Hands-free suction: at the rear of an aspirator's handpiece, this part is turned by hand to hold a sprung lever open, or to release it. x counts from the handpiece's front; radii are from the hose's axis.

- The lever's tail lies over the axis from x = 142 to 147.5. Its underside is at 5.2 mm when the hose is shut and must be held at 11.2 mm for free flow. There it pushes back with 19 N.
- The body is two shells, left and right, that close round the part. It has 10.2 mm bearings at x = 149 and in its end wall, x = 164 to 166. The part turns all round and must not come out.
- A leaf at x = 154, 6.55 mm from the axis on the side away from the lever, should click at both settings, half a turn apart.
- Marks for the settings are on the body's sides, 90° from the lever.
- A 6 mm hose runs through and is threaded in from behind.
- It is steamed at 121 °C.
- Quantity: 2,000 a year.

The cam may stand under load for hours, so the material must not creep. Glass-filled PPS stays stiff, also after steaming, and is injection moulded.

The cam is 3 mm thick. Its low side has a radius of 4.5 mm and clears the lever's tail by 0.7 mm, so the hose shuts fully. Its high side ends in a flat at 11.2 mm, 3.9 mm wide. To leave it, the knob must tip the tail over an edge, which takes about 19 × 1.9 = 36 N mm plus friction, so it stays where it is set.

A 10 mm stem runs in the two bearings. A collar of 14 mm inside the end wall and the grip outside it hold the knob captive, with 0.15 mm of play on each side. Two flats, 13 mm apart, meet the leaf; between them the corners push it out by about 0.4 mm.

The bore is 6.4 mm at the cam and opens to 11.6 mm at the rear, which guides a new hose in. Ten flutes give grip, and the pointer stands at 90° to the cam, facing the marks.

CAD program (build123d, mm):

```python
"""Knob. The brief's x is z here; the cam points to +X and the pointer to -Y."""

from build123d import *

SHELL = 2
TAIL_X = 166
GRIP_L = 185
CAM_X = 144
CAM_FLAT = 11.2
STEM_R = 5
DETENT_X, DETENT_FLAT = 154, 6.5


def rounded(*corners):
    """A face through corners (x, y) or (x, y, radius)."""
    face = Face(Wire.make_polygon([c[:2] for c in corners]))
    for x, y, radius in (c for c in corners if len(c) > 2):
        face = face.fillet_2d(radius, [face.vertices().sort_by_distance((x, y, 0))[0]])
    return face if face.normal_at().Z > 0 else -face


def turned(*profile):
    """A solid of revolution through corners (r, z)."""
    return Solid.revolve(Plane.XZ * rounded(*profile), 360, Axis.Z)


def cone(r0, z0, r1, z1):
    return turned((0, z0), (r0, z0), (r1, z1), (0, z1))


KNOB_BORE = [(3.2, CAM_X), (3.45, TAIL_X + 1), (5.6, TAIL_X + 6), (5.8, GRIP_L)]

with BuildPart() as knob:
    inside, outside = TAIL_X - SHELL - 0.15, TAIL_X + 0.15
    add(turned((0, CAM_X + 1), (4.4, CAM_X + 1), (4.4, CAM_X + 3), (STEM_R, CAM_X + 4), (STEM_R, inside - 2), (7, inside - 2), (7, inside), (STEM_R, inside), (STEM_R, outside), (10.3, outside),
               (9, GRIP_L - 2, 1.5), (7, GRIP_L - 2), (6.8, GRIP_L), (0, GRIP_L)))
    with BuildSketch(Plane.XY.offset(CAM_X)):  # cam under the lever's tail; its flat holds continuous flow, and its steep flanks run back to shut
        Circle(4.5)
        add(rounded((0, -4.5), (5, -5.4), (5, 5.4), (0, 4.5)))
        with Locations((CAM_FLAT - 5.15, 0)):
            Circle(5.5)
        with Locations((CAM_FLAT, 0)):
            Rectangle(2, 10, align=(Align.MIN, Align.CENTER), mode=Mode.SUBTRACT)
    extrude(amount=3)
    with BuildSketch(Plane.XY.offset(DETENT_X)):  # a flat for each setting
        RectangleRounded(2 * DETENT_FLAT, 5.6, 0.5)
    extrude(amount=2, both=True)
    with PolarLocations(11, 10):
        add(cone(1.6, TAIL_X + 3, 2.8, GRIP_L), mode=Mode.SUBTRACT)
    with BuildSketch(Plane.XY.offset(outside)):  # pointer
        with Locations((0, -9.5)):
            SlotOverall(4.6, 2.2, rotation=90)
    extrude(amount=15, taper=1)
    add(turned((0, CAM_X), *KNOB_BORE, (0, GRIP_L)), mode=Mode.SUBTRACT)

result = knob.part
```
